- Moves the air in an 80 mm axial fan: 18 l/s against the losses of a screen, flaps and a guard.
- Mounts on a motor's rotor cup, 35 mm in diameter and 19 mm high, with three M2 threads, 2 mm deep, on a 24 mm circle in its closed end.
- Datum: the cup's open rim, which faces the outlet. Fixed vanes end 1 mm behind it. The room ahead ends at 23 mm.
- Bore round it: radius 38 mm at its narrowest.
- 11,000 rpm, anticlockwise seen from the inlet; 32 W. Inlet air 45 °C, and the rotor is warmer.
- Rotor and impeller are balanced together to 0.3 g mm, in two planes, by adding putty.
- 50,000 a year, V-0.

At this speed the tips run at 1,152 rad/s x 0.0373 m = 43 m/s, close to a wall, so the piece must be stiff and keep its shape when warm. It is moulded in PBT-GF30 V0.

Five blades span 62 degrees each, less than the 72 between them. They do not overlap along the axis, and the mould needs no slides. The tips run at a radius of 37.3 mm, 0.7 mm inside the bore. A blade widens outward and weighs about 1.7 g, centred at a radius of 29.5 mm. The pull of its own mass, about 66 N, puts a mean of only about 1.5 MPa in the 43 mm² of its root.

The hub slips over the cup with 0.1 mm of play, guided on the last 3 mm before its end wall. Three M2 screws hold and drive it through that 2 mm wall. Beyond the balancing groove the hub's wall is about 2 mm too, for even cooling.

Putty goes in twelve cells in the nose and in a groove inside the skirt: two planes, as far apart as the hub allows. Overall height is 22.5 mm.

The model, in CadQuery:

```python
"""Impeller."""

import cadquery as cq

WALL = 2
BORE = 38
HUB_R = 20
HUB_H = 21
HUB_TAPER = 0.7
TIP_GAP = 0.7
BLADES, BLADE_SPAN, BLADE_SWEEP, BLADE_RISE, BLADE_CAMBER = 5, 62, 15, 15, 0.3
ROTOR_D = 35
MOTOR_PCD = 24
HUB_PLAY, HUB_LAND, HUB_SCREW, GATE_PIP = 0.1, 3, 2, 3  # M2 screws
TRIM_RING, TRIM_H, TRIM_CELLS, TRIM_RIB, TRIM_GROOVE = (14.4, 15.5, 18), 1.5, 12, 1.1, (18.7, 3)  # for balancing putty
AXIS = (0, 0, 0), (0, 0, 1)


def motor_screws():
    return cq.Workplane(origin=(0, 0, HUB_H)).polarArray(MOTOR_PCD / 2, 90, 360, 3)


def blade_section(s, low, high):
    """A radial section at the share s of the way from the trailing to the leading edge."""
    return (
        cq.Workplane("XZ")
        .moveTo(-1.8, low)
        .rect(25, high - low, centered=False)
        .rotate(*AXIS, BLADE_SWEEP)
        .translate((HUB_R, 0, 0))
        .rotate(*AXIS, s * BLADE_SPAN)
        .val()
    )


def blade(under=False):
    """One cambered blade before its tip is cut round, or all that lies under its middle surface."""
    sections = []
    for s in (k / 6 for k in range(7)):
        middle, half = 1.5 + BLADE_RISE * (s + BLADE_CAMBER * s * (1 - s)), 0.65 + 2 * s * (1 - s)
        sections.append(blade_section(s, -1, middle) if under else blade_section(s, middle - half, middle + half))
    body = cq.Workplane(obj=cq.Solid.makeLoft(sections))
    if under:
        body = body.union(cq.Workplane(obj=cq.Solid.makeLoft([sections[-1], blade_section(1.06, -1, 0.5)])))
    return body


def make_impeller():
    """It turns anticlockwise, seen from the inlet. It slips onto the rotor, and three screws hold and drive it.
    Putty in the cells of its nose and the groove of its skirt balances the two together."""
    ceiling = HUB_H - WALL

    # it gives the hub its draft under a blade
    draft = cq.Solid.makeCone(HUB_R + 0.15 + HUB_TAPER / HUB_H, HUB_R + 0.15 + HUB_TAPER, HUB_H - 1)
    root = blade(under=True).intersect(cq.Workplane(obj=draft).rotate(*AXIS, 180))

    tip = cq.Workplane().circle(BORE - TIP_GAP).extrude(HUB_H).rotate(*AXIS, 180)
    wing = blade().intersect(tip)

    nose_r, nose_h = HUB_R - HUB_TAPER, HUB_H + TRIM_H
    impeller = (
        cq.Workplane("XZ")
        .polyline([(0, 0), (HUB_R, 0), (nose_r, HUB_H), (nose_r, nose_h), (0, nose_h)])
        .close()
        .revolve(360, (0, 0), (0, 1))
        .edges(">Z")
        .fillet(1)
        .rotate(*AXIS, -3)
    )

    nose = cq.Workplane(origin=(0, 0, HUB_H))
    ribs = nose.polarArray(TRIM_RING[2], 15, 360, TRIM_CELLS).rect(HUB_R, TRIM_RIB).extrude(TRIM_H)
    cells = cq.Workplane(origin=(0, 0, HUB_H)).circle(TRIM_RING[2]).circle(TRIM_RING[1]).extrude(TRIM_H).cut(ribs)
    recess = cq.Workplane(origin=(0, 0, HUB_H)).circle(TRIM_RING[0]).circle(GATE_PIP / 2).extrude(TRIM_H)
    impeller = impeller.cut(cells).cut(recess)

    for k in range(BLADES):
        angle = k * 360 / BLADES
        impeller = impeller.union(root.rotate(*AXIS, angle)).union(wing.rotate(*AXIS, angle))

    seat = (ROTOR_D + HUB_PLAY) / 2
    rotor = (
        cq.Workplane("XZ")
        .polyline([
            (0, 0), (TRIM_GROOVE[0] + 0.1, 0), TRIM_GROOVE, (seat + 0.3, TRIM_GROOVE[1]),
            (seat, ceiling - HUB_LAND), (seat, ceiling), (0, ceiling),
        ])
        .close()
        .revolve(360, (0, 0), (0, 1))
    )
    return impeller.cut(rotor).cut(motor_screws().circle(HUB_SCREW / 2 + 0.2).extrude(-WALL))


result = make_impeller()
```
